- Holds the discharge gate of a vibrating screen at 0, 45 and 90° of opening. A spring-loaded pin on the gate's arm drops into it.
- Datum: the gate's pivot axis and the outer face of the side wall, a 3 mm steel sheet to which this part is fixed.
- Pin: 8 mm across, 75 mm from the pivot. With the gate shut it stands 45° behind straight down and swings forward as the gate opens. Its depth is set at assembly, and it must not touch the wall.
- The gate can swing from -2.4 to 101.4°. Between settings the pin slides on this part and must not drop off its ends.
- The arm passes 6 mm outside the wall.
- Load: a full deck hammers the shut gate with an estimated 39 N m, or 39 / 0.075 = 520 N at the pin.
- The wall is welded, so expect this part to sit a millimetre or so off radially.
- 60 a year.

The pin must fit closely in the direction the gate turns, yet still find its place on a welded wall. So each opening is a slot, 11 x 8.3 mm, that points at the pivot. Across the slot the 8 mm pin has only 0.3 mm of play, or 0.2° of gate. Along it there is 1.5 mm each way for the weld's scatter.

The plate is a 24 mm wide arc on the pin's 75 mm radius, laser cut from S235 and welded to the wall. The arc runs on to 101.4°, and its rounded ends add 12 mm, so the pin stays on the plate at both ends of the gate's swing.

At 4 mm thick it leaves 2 mm under the passing arm. The pin enters 3.5 mm and stays clear of the wall; 520 N on 8 x 3.5 mm is 19 N/mm². The slots are plugged during painting, since paint would take up part of the 0.3 mm.

The model, in CadQuery:

```python
"""Latch plate. Its slots point at the pivot, so that the pin finds them wherever the welding leaves the plate.

The origin is on the pivot's axis at the wall's outer face, with z outward. x points forward and 35 degrees below level.
"""

import math
import cadquery as cq


def sin(degrees):
    return math.sin(math.radians(degrees))


def cos(degrees):
    return math.cos(math.radians(degrees))


GATE_OPEN = 101.4
LATCH_R, LATCH_TURN, LATCH_SETTINGS = 75, 100, (0, 45, 90)  # the pin's radius, its angle from x with the gate shut, and the openings at which it drops in
LATCH_PLATE_THICK = 4
LATCH_PLATE_WIDTH = 24
LATCH_SLOT = (11, 8.3)


def latch_at(opening, radius=LATCH_R):
    """Where the latch's pin stands about the gate's pivot when the gate is so far open."""
    return radius * cos(LATCH_TURN - opening), radius * sin(LATCH_TURN - opening)


inner = LATCH_R - LATCH_PLATE_WIDTH / 2
outer = LATCH_R + LATCH_PLATE_WIDTH / 2

plate = (
    cq.Workplane("XY")
    .moveTo(*latch_at(GATE_OPEN, outer))
    .threePointArc(latch_at(GATE_OPEN / 2, outer), latch_at(0, outer))
    .tangentArcPoint(latch_at(0, inner), relative=False)
    .threePointArc(latch_at(GATE_OPEN / 2, inner), latch_at(GATE_OPEN, inner))
    .tangentArcPoint(latch_at(GATE_OPEN, outer), relative=False)
    .close()
    .extrude(LATCH_PLATE_THICK)
)

for opening in LATCH_SETTINGS:
    slot = (
        cq.Workplane("XY")
        .center(*latch_at(opening))
        .slot2D(*LATCH_SLOT, angle=LATCH_TURN - opening)
        .extrude(LATCH_PLATE_THICK)
    )
    plate = plate.cut(slot)

result = plate
```
